- Task: the left half of a toy's gear case; it holds one motor and one wheel's gear train.
- Datum: axle centre, y rearward, z up; x = 0 is the joint with the right half.
- Shafts (y, z): axle (0, 0), second gear (-3.45, 9.49), first gear (-3.45, 22.09), motor (0, 31.58).
- Gears 15.9, 20.9 and 16.9 mm across fill x = 0.1 to 8.1. The middle two turn on 2 x 22 mm steel pins, centred on x = 0 and shared with the right half.
- The axle gear has a 5.6 mm acetal journal, at 192 rpm. On its end, from x = 11.2, sits an eccentric with a collar 8.2 mm across, which turns with it.
- Motor: front boss 6.15 mm, can 20.1 x 15.1 mm, front face at x = 9.8.
- The right half takes 2.3 mm screws at (-18.5, 16) and (14.3, 17.8), in recesses 4.0 mm across and 1.2 mm deep.
- A side frame is screwed on at (±7, 19), x = 20.
- The chassis stands close behind the axle: the edge of its floor at y = 9.53, z = -1.5, and a wall above it at y = 9.68.
- Tooth load at stall: 10.7 N. No lubrication in service.
- 100,000 a year.

The case must hold four centres true to each other and be the axle's bearing too. One moulding in PA6 does both: acetal runs well on nylon without oil, and the pressure is low, 10.7 / (5.6 x 2.4) = 0.8 MPa, or about 1 MPa with the gear's overhang.

The outline wraps the gears' circles with tangents, about 0.45 mm clear of the largest wheel. The outer wall is 1.5 mm thick and the rim 1.2 mm.

Behind the axle the rim's outside is cut back to a flat. Left round, with its draft, it would be 9.70 mm from the axle's centre at the joint, so at z = -1.5 it would reach y = 9.58 and overlap the edge of the chassis's floor by 0.05 mm. The flat lies at y = 9.3 at the joint and has the rim's draft; that gives 0.2 mm of room and leaves 0.8 mm of rim at its thinnest.

- Axle: a 5.8 mm hole in a boss 2.4 mm long.
- Pins: 2.05 mm blind holes, to x = 11.5, so the pins can't wander out.
- Motor: a 6.31 mm seat centres its front boss, so the pinion's distance doesn't depend on the can.
- Side frame: two 4.8 mm posts reach x = 20, with pilot holes for tapping screws.
- Joint: two ears with 2.5 mm clearance holes. A 3.9 mm spigot round each hole enters the recess opposite, so the shared pins line up before the screws are tight.

All holes and posts lie along x, so a plain two-plate mould can make it. The first gear's pin boss and the side frame's post at y = -7 are 4.70 mm apart, with radii of 2.10 and 2.51 mm at the wall. Alone they would leave a slot 0.1 mm wide and 2.7 mm deep, too thin for the mould's steel, so a web 3 mm wide joins the two, up to x = 12.5; beside it the steel is at least 1.2 mm thick. The flat that clears the motor on the same boss leans 0.6° away from the can toward the boss's end, so that it leaves the mould; the other way it would catch by 0.03 mm.

The right half has the same rim, boss and post, so its designer is asked for the same two flats and web.

The model, in CadQuery:

```python
"""Left gearbox half. Here x points rearward, y up and z outward from the joint; the axle's centre is at (71.5, 14)."""

import cadquery as cq
from math import acos, atan2, cos, hypot, pi, radians, sin, tan

WALL, RIB = 1.5, 1.2
DRAFT = 1.0
RIB_DRAFT = 0.6
SIDES = (1, -1)
PILOT = 1.8
CLEAR = 2.5
BOSS_D = 4.8
SPIGOT_X = (11.2, 13.2)
PIN_D = 2.0
AXLE_Y, WHEEL_D = 71.5, 28.0
AXLE_Z = WHEEL_D / 2
MODULE = 0.5
MESH_PLAY = 0.1
STAGES = ((10, 30), (10, 40), (8, 32))  # pinion and wheel, from the axle back to the motor
STAGE_ANGLES = (110, 90, 70)
CASE_X = 8.3
MOTOR_X = 9.8
JOURNAL_D = 5.6
MOTOR_W = 20.1
MOTOR_H = 15.1
MOTOR_BOSS_D = 6.15
MOTOR_PLAY = 0.2
CASE_EARS, GEAR_PIN_L = [(53, 30), (85.8, 31.8)], 22.0
FRAME_POST, POST_MEET = (7, 33), 20.0
SHAFTS = [(AXLE_Y, AXLE_Z)]  # axle, second gear, first gear, motor
for stage, lie in zip(STAGES, STAGE_ANGLES):
    apart = MODULE * sum(stage) / 2 + MESH_PLAY
    SHAFTS.append((SHAFTS[-1][0] + apart * cos(radians(lie)), SHAFTS[-1][1] + apart * sin(radians(lie))))
MOTOR_Z = SHAFTS[3][1]


def block(xs, ys, zs, draft, plane="XY"):
    """A block extruded from one level to another; it narrows toward the tip."""
    base, tip = zs
    width, depth = abs(xs[1] - xs[0]), abs(ys[1] - ys[0])
    lean = abs(tip - base) * tan(radians(draft))
    return (
        cq.Workplane(plane)
        .workplane(offset=base)
        .center(sum(xs) / 2, sum(ys) / 2)
        .rect(width, depth)
        .workplane(offset=tip - base)
        .rect(width - 2 * lean, depth - 2 * lean)
        .loft(ruled=True, combine=False)
    )


def post(x, y, base, tip, d, draft):
    """A round post or hole of diameter d at its tip, which widens toward its base by the draft."""
    height = abs(tip - base)
    foot = d / 2 + height * tan(radians(draft))
    return cq.Workplane(obj=cq.Solid.makeCone(foot, d / 2, height, cq.Vector(x, y, base), cq.Vector(0, 0, tip - base)))


def pilot(x, y, mouth, bottom):
    """The tapered hole in which a screw cuts its thread; it has its size 3 mm in."""
    d = PILOT - 2 * (mouth - bottom - 3) * tan(radians(RIB_DRAFT))
    return post(x, y, mouth + 0.3, bottom, d, RIB_DRAFT)


def rods(points, base, tip, d):
    """Straight round posts or holes."""
    return cq.Workplane("XY", origin=(0, 0, base)).pushPoints(points).circle(d / 2).extrude(tip - base)


def case_outline(grow, level):
    """The gear room: the gears' circles, bridged by tangents."""
    rooms = [(*SHAFTS[0], 8.4), (*SHAFTS[1], 10.9), (*SHAFTS[2], 10.9), (SHAFTS[3][0] - 1.2, MOTOR_Z + 0.5, 8.6)]
    chain = [rooms[k] for k in (0, 3, 2, 1)]
    normals = []
    for (x0, y0, r0), (x1, y1, r1) in zip(chain, chain[1:] + chain[:1]):
        normals.append(atan2(y1 - y0, x1 - x0) - acos((r0 - r1) / hypot(x1 - x0, y1 - y0)))

    def on(room, a):
        x, y, r = room
        return x + (r + grow) * cos(a), y + (r + grow) * sin(a)

    plan = cq.Workplane("XY", origin=(0, 0, level)).moveTo(*on(chain[0], normals[-1]))
    for k, room in enumerate(chain):
        a, b = normals[k - 1], normals[k]
        if k:
            plan = plan.lineTo(*on(room, a))
        plan = plan.threePointArc(on(room, a + (b - a) % (2 * pi) / 2), on(room, b))
    return plan.close().val()


def case_body(grow, base, tip):
    lean = (tip - base) * tan(radians(RIB_DRAFT))
    return cq.Workplane(obj=cq.Solid.makeLoft([case_outline(grow + lean, base), case_outline(grow, tip)], True))


def motor_outline(grow, level):
    """The 130 motor's can: round, with two flats."""
    r, h = MOTOR_W / 2 + grow, MOTOR_H / 2 + grow
    x = (r * r - h * h) ** 0.5
    return (
        cq.Workplane("XY", origin=(AXLE_Y, MOTOR_Z, level))
        .moveTo(x, -h)
        .threePointArc((r, 0), (x, h))
        .lineTo(-x, h)
        .threePointArc((-r, 0), (-x, -h))
        .close()
        .val()
    )


def motor_cup(grow, base, tip):
    """Room for the can, which widens toward its base by the draft."""
    lean = abs(tip - base) * tan(radians(RIB_DRAFT))
    return cq.Workplane(obj=cq.Solid.makeLoft([motor_outline(grow + lean, base), motor_outline(grow, tip)], True))


posts = [(AXLE_Y + way * FRAME_POST[0], FRAME_POST[1]) for way in SIDES]
half = case_body(RIB, 0, MOTOR_X)
# A flat behind the axle, 9.3 from its centre at the joint, clears the chassis
half = half.cut(block((AXLE_Y + 9.2, AXLE_Y + 12), (AXLE_Z - 5, AXLE_Z + 14), (MOTOR_X + 1, -1), RIB_DRAFT))
for (y, z), way in zip(CASE_EARS, SIDES):
    half = half.union(post(y, z, 0, WALL, BOSS_D + 0.6, DRAFT))
    half = half.union(block((y, y + way * 6.5), (z - 2, z + 2), (0, WALL), DRAFT))
for y, z in posts:
    half = half.union(post(y, z, 0, POST_MEET, BOSS_D, RIB_DRAFT))
half = half.union(rods(SHAFTS[:1], MOTOR_X, SPIGOT_X[0] - 0.5, JOURNAL_D + 2.6))
gear_bosses = rods(SHAFTS[1:3], MOTOR_X, GEAR_PIN_L / 2 + WALL, PIN_D + 2.2)
half = half.union(gear_bosses.cut(motor_cup(MOTOR_PLAY, POST_MEET, MOTOR_X)))
# A web fills the slot between the first gear's boss and the post beside it, too thin for the mould's steel
web = cq.Vector(*posts[1]) - cq.Vector(*SHAFTS[2])
web_plane = cq.Plane((*SHAFTS[2], 0), web, (0, 0, 1))
half = half.union(block((0, web.Length), (-1.5, 1.5), (MOTOR_X, GEAR_PIN_L / 2 + WALL), RIB_DRAFT, web_plane))
half = half.cut(case_body(0, -1, CASE_X))

half = half.cut(rods(CASE_EARS, -1, 10, CLEAR))
for y, z in posts:
    half = half.cut(pilot(y, z, POST_MEET, MOTOR_X))
seat = MOTOR_BOSS_D / 2 + 0.08
motor_seat = (
    cq.Workplane("XZ")
    .polyline([(0, 7), (seat, 7), (seat, MOTOR_X - 0.4), (seat + 0.4, MOTOR_X), (0, MOTOR_X)])
    .close()
    .revolve(360, (0, 0), (0, 1))
    .translate((*SHAFTS[3], 0))
)
half = (
    half.cut(rods(SHAFTS[:1], 7, 12, JOURNAL_D + 0.2))
    .cut(motor_seat)
    .cut(rods(SHAFTS[1:3], 7, GEAR_PIN_L / 2 + 0.5, PIN_D + 0.05))
)
# A spigot round each screw sets the halves to each other
half = half.union(cq.Workplane("XY").pushPoints(CASE_EARS).circle(3.9 / 2).circle(CLEAR / 2).extrude(-1))

result = half
```
